When a hospital robot docks, a sprung pin touches this part and charges the battery with 8 A at 29.6 V.

Datum: the outer face of the plastic block that carries the part, on the part's axis.
- The block is 16 mm thick, with a Ø9.2 hole through it.
- The robot's shell has a Ø24 hole round the axis. Its outside lies 15.9 mm in front of the datum there, and the part must stand slightly proud of it. The shell is round, with a radius of 257 mm, and the axis lies 60 mm to one side of its middle.
- The dock's pin is Ø10 and lands within 3 mm of the axis.
- Behind the block, a cable lug is held by an M4 screw and a Ø12 washer. The joint must not loosen if the plastic creeps.
- Disinfectant mist in the air.
- 600 a year.

Free-cutting brass carries the current easily and turns quickly from bar, with the thread cut on the same lathe. Nickel plating keeps the face from tarnishing in the mist.

The head is Ø20 with a 1 mm chamfer. That leaves an 18 mm flat, so a 10 mm pin may land 4 mm off and still sit fully on it, and 2 mm of air remains to the shell all round. The head is 17 mm long, which puts its face 1.1 mm proud at the axis. The shell curves forward toward the robot's middle, so on that side the edge of its hole stands 1.5 mm in front of the face. The pin reaches at most 8 mm from the axis and passes that edge with 4 mm to spare.

The shank is Ø9 and 16.2 mm long, 0.2 more than the block. Washer and lug therefore clamp against brass and not against plastic, and creep in the block can't slacken the electrical joint. The washer, wider than the hole, keeps the contact in place. The M4 thread is blind, 11 mm deep.

The model, in build123d:

```python
"""Charge contact."""

from build123d import *

LOW = (Align.CENTER, Align.CENTER, Align.MIN)
HIGH = (Align.CENTER, Align.CENTER, Align.MAX)
UP = (0, 0, 1)
DOWN = (0, 0, -1)
PITCH = {3: 0.5, 4: 0.7, 5: 0.8, 6: 1.0}
THREAD = {4: 11, 6: 15}  # depth of blind threads
CONTACT_D = 20
CONTACT_L = 17
SHANK_D = 9
SHANK_L = 16.2


def at(x, y, z, way=UP):
    return Location(Plane(origin=(x, y, z), z_dir=way))


def outline(points, plane=Plane.XZ):
    """A closed section; a third number rounds that corner."""
    with BuildSketch(plane) as section:
        Polygon(*[p[:2] for p in points], align=None)
        for u, v, *r in points:
            if r:
                fillet(section.vertices().sort_by_distance((u, v, 0))[0], r[0])
    return section.sketch


def turned(points):
    with BuildPart() as body:
        revolve(outline(points), Axis.Z)
    return body.part


def tap_drill(size):
    """Diameter and depth of the hole that is drilled for a blind thread."""
    return size - PITCH[size], THREAD[size] + round(4 * PITCH[size])


def blind_thread(size):
    d, depth = tap_drill(size)
    return turned([(0, 0), (size / 2, 0), (size / 2, -THREAD[size]), (d / 2, -THREAD[size]), (d / 2, -depth), (0, -depth - 0.3 * d)])


with BuildPart() as contact:
    Cylinder(CONTACT_D / 2, CONTACT_L, align=LOW)
    chamfer(contact.edges().sort_by(Axis.Z)[-1], 1)
    Cylinder(SHANK_D / 2, SHANK_L, align=HIGH)
    with Locations(at(0, 0, -SHANK_L, DOWN)):
        add(blind_thread(4), mode=Mode.SUBTRACT)

result = contact.part
```
